The crimp end of an LC plug needs a hard core, buried in a plastic rear body. Set x = 0 at the body's rear face, positive toward the cable.

The plastic surrounds the core from x = -5.0 to 0. It is 4.47 mm square, except for a neck only 3.6 wide ahead of -3.3. Behind the face, a soft metal sleeve is crimped over yarn from 0 to 4.0; its bore closes from 3.7 to 3.32. The fibre, 0.9 mm over its buffer, runs through the centre and must slide about 1 mm.

The yarn pulls with 44 N along the axis. A side load of 20 N acts at x = 3.7. The core must neither turn nor draw out of the plastic. Quantity: 200,000 a year, from our bar lathes, preferably without a second set-up.

Free-cutting brass C360 resists the crimp and turns quickly. Every diameter can be cut from one side, so a single set-up is enough.

The tail is 3.4 in diameter and 4.0 long, 0.08 more than the closed sleeve; it is knurled to hold the yarn. The 1.6 bore leaves the fibre 0.35 all round.

Inside the plastic the post is 2.9, also knurled against turning, with a groove 1.0 wide and 2.5 in diameter. The plastic in the groove takes the pull on pi/4 x (2.9^2 - 2.5^2) = 1.7 mm2, or 26 MPa at 44 N.

The front 2.0 is reduced to 2.3. In the 3.6 neck this leaves 0.65 of plastic on each side, where 2.9 would leave only 0.35. Even with no help from the plastic up to there, the side load makes only 20 x 6.7 = 134 N mm where the 2.3 section begins, about 146 MPa, which brass bar stands.

CAD program (FreeCAD, mm):

```python
"""LC post. Knurled on its tail, for the yarn, and on both sides of the groove, where the rear body is moulded round it.

Here x is measured from the plug's nose, positive toward the cable: the body's rear face, x = 0 in the brief, is at x = 21.6.
"""

import FreeCAD as App
import Part
from FreeCAD import Vector

LC_BODY_X = (11, 21.6)
LC_BODY_BORE = 1.6
LC_POST_X, LC_POST_D, LC_PILOT_D = (16.6, 25.6), 3.4, 2.3
LC_ANCHOR_X, LC_ANCHOR_D, LC_GROOVE_X, LC_GROOVE_D = 18.6, 2.9, (19.6, 20.6), 2.5


def make_bush(outline):
    """A piece that is one revolved outline of (x, diameter) about the plug's axis."""
    points = [Vector(x, d / 2, 0) for x, d in outline]
    face = Part.Face(Part.makePolygon(points + points[:1]))
    return face.revolve(Vector(0, 0, 0), Vector(1, 0, 0), 360)


(front, end), (groove0, groove1), face = LC_POST_X, LC_GROOVE_X, LC_BODY_X[1]

result = make_bush([(front, LC_BODY_BORE), (end, LC_BODY_BORE), (end, LC_POST_D), (face, LC_POST_D), (face, LC_ANCHOR_D),
                  (groove1, LC_ANCHOR_D), (groove1, LC_GROOVE_D), (groove0, LC_GROOVE_D), (groove0, LC_ANCHOR_D),
                  (LC_ANCHOR_X, LC_ANCHOR_D), (LC_ANCHOR_X, LC_PILOT_D), (front, LC_PILOT_D)])
Part.show(result)
```
